A bronze crank wheel in a powered artificial hand needs something to turn on. It hangs from a boss in the cast aluminium palm, held from that one side.

Take the boss's face as zero and measure downward. The wheel's top is at 0.4 mm. Its bore is 9 mm down to 5.2 mm, then 6 mm down to its underside at 11.6 mm. The crank pushes sideways with up to 690 N, in any direction, at 16.65 mm. The worm that drives the wheel pushes on its teeth at 5.8 mm, with up to 690 N × 7 mm / 14.4 mm = 335 N, at worst the same way. The boss is 20 mm across and can take a blind bore 8.65 mm deep.

The wheel turns back and forth through 253° at up to 16 rpm, greased, for 100,000 grasps. It needs about 0.1 mm of end play and must come off for service; 2.4 mm is free beneath it. Keep the mass down. We build 13 a year.

The load is overhung, so the seat in the soft palm decides the shape. The axle ends in a 13 mm head, pressed in. Over the 8 mm or so that grip, the highest pressure, with crank and worm pushing the same way, is about 130 MPa. A 9 mm seat would see about 190 MPa, which is about the yield of cast aluminium.

The head is hollowed 9 mm wide and 7 mm deep to save mass, and a 2.5 mm hole lets air out of the blind bore.

Below it, journals of 8.96 and 5.96 mm fit the wheel's bores with 0.04 mm of play. The thin one is weakest, since it holds the M3 thread. If the whole moment at its step reached it, 690 N × 11.75 mm + 335 N × 0.9 mm = 8.4 N m, the stress would be about 430 MPa. Stainless 420 is turned, hardened and ground for that and for wear against bronze.

Hardened steel can crack from a sharp inside corner, so the one at that step has a radius of 0.2 mm; the wheel's own step lies 0.3 mm lower and clears it. The peak in the corner is then about 2.2 times the 430 MPa, some 950 MPa, still below the yield of hardened 420.

The thread takes a screw that clamps a washer to the axle's end. The length, not the screw, sets the 0.1 mm of end play.

The part in build123d (millimetres):

```python
"""Wheel axle. z points up into the palm; z = 0 is the underside of the head, 0.35 mm below the boss's face.
The head is pressed to the floor of the palm's bore, and takes the crank's moment there; its hole lets the air out.
The screw only clamps the washer to its end, which leaves the wheel free."""

from build123d import *

SHAFT_PLAY = 0.04
PRESS = 0.04
LEAD_IN = 0.3
WHEEL_BOTTOM = 16.2
WHEEL_TOP = 27.4
WHEEL_STEP = 22.6
AXLE_D = 6
AXLE_ROOT = 9
AXLE_PLAY = 0.1
AXLE_THREAD = 7.5
STEP_FILLET = 0.2  # in the corner between the journals; the wheel's step lies 0.3 lower
AXLE_SEAT, AXLE_CUP = (13, 9), (9, 7)  # diameter and length of the end that is pressed into the palm, and of its hollow


def lathe(outline):
    with BuildSketch(Plane.XZ) as profile:
        Polygon(*outline, align=None)
    revolve(profile.sketch, Axis.Z)


AXLE_FACE = WHEEL_TOP + AXLE_PLAY / 2
AXLE_END, AXLE_STEP = WHEEL_BOTTOM - AXLE_PLAY / 2 - AXLE_FACE, WHEEL_STEP + 0.3 - AXLE_FACE

r, root, seat, top, step = (AXLE_D - SHAFT_PLAY) / 2, (AXLE_ROOT - SHAFT_PLAY) / 2, (AXLE_SEAT[0] + PRESS) / 2, AXLE_SEAT[1], AXLE_STEP
cup, floor, vent, tap = AXLE_CUP[0] / 2, top - AXLE_CUP[1], 1.25, 1.5
with BuildPart() as part:
    lathe([(tap, AXLE_END), (r - LEAD_IN, AXLE_END), (r, AXLE_END + LEAD_IN), (r, step), (root - LEAD_IN, step), (root, step + LEAD_IN), (root, 0), (seat, 0),
           (seat, top - 0.5), (seat - 0.5, top), (cup, top), (cup, floor), (vent, floor), (vent, AXLE_END + AXLE_THREAD), (tap, AXLE_END + AXLE_THREAD)])
    fillet(part.edges().filter_by(GeomType.CIRCLE).sort_by_distance((r, 0, step))[0], STEP_FILLET)

result = part.part
```
